- Front bearing of an impact drill's spindle, which turns at up to 2,800 rpm and slides back and forth by 1.8 mm.
- Datum: the bush's front face, on the spindle's axis.
- The spindle's journal is 11.96 mm in diameter.
- A spring of 13.2 mm inside and 15.6 mm outside diameter presses on the front face with up to 18 N.
- A circlip on the spindle stops against the rear face, 20 mm behind the datum.
- Two plastic housing halves close round the bush; their joint passes through the axis. There is room for 30 mm diameter over the first 3.5 mm, and for 19 mm behind that, between screw bosses.
- Radial load is about 55 N running and 280 N when a bit jams, in the worse direction of rotation.
- It gets grease at assembly and no service after that. Brick dust is about.
- 200,000 a year.

The journal both turns and slides, so a plain bush does the work of two bearings. I press it from steel powder to a porous density, sinter and size it, and soak it in oil. Nobody will oil it later, so the pores must stay open, and the bore is never cut. It is 12 mm, which leaves 0.04 mm on the journal.

The full 20 mm between spring and circlip becomes bearing length. A jam then gives 280 / (12 × 20) = 1.2 MPa, which is low.

The body is 18 mm across, with a 3 mm wall, and passes between the screw bosses. Spring and circlip push the bush along the axis, and the journal tries to turn it. A 3 mm flange at the front, 25 mm in diameter, takes the push in a slot of the housing. Two flats, 22 mm apart, stop rotation. All of it can be pressed along one axis, with only one step.

The part in CadQuery (millimetres):

```python
"""Front bush."""

import cadquery as cq

JOURNAL_D = 12
BUSH_X, BUSH_END, BUSH_D, FLANGE_D, FLANGE_FLATS, FLANGE_T = 14, 34, 18, 25, 22, 3

flats = cq.Workplane("XY").rect(FLANGE_FLATS, FLANGE_D).extrude(FLANGE_T)

result = (
    cq.Workplane("XY")
    .circle(FLANGE_D / 2)
    .extrude(FLANGE_T)
    .intersect(flats)  # flats keep it from turning
    .union(cq.Workplane("XY").circle(BUSH_D / 2).extrude(BUSH_END - BUSH_X))
    .cut(cq.Workplane("XY").circle(JOURNAL_D / 2).extrude(BUSH_END - BUSH_X))
)
```
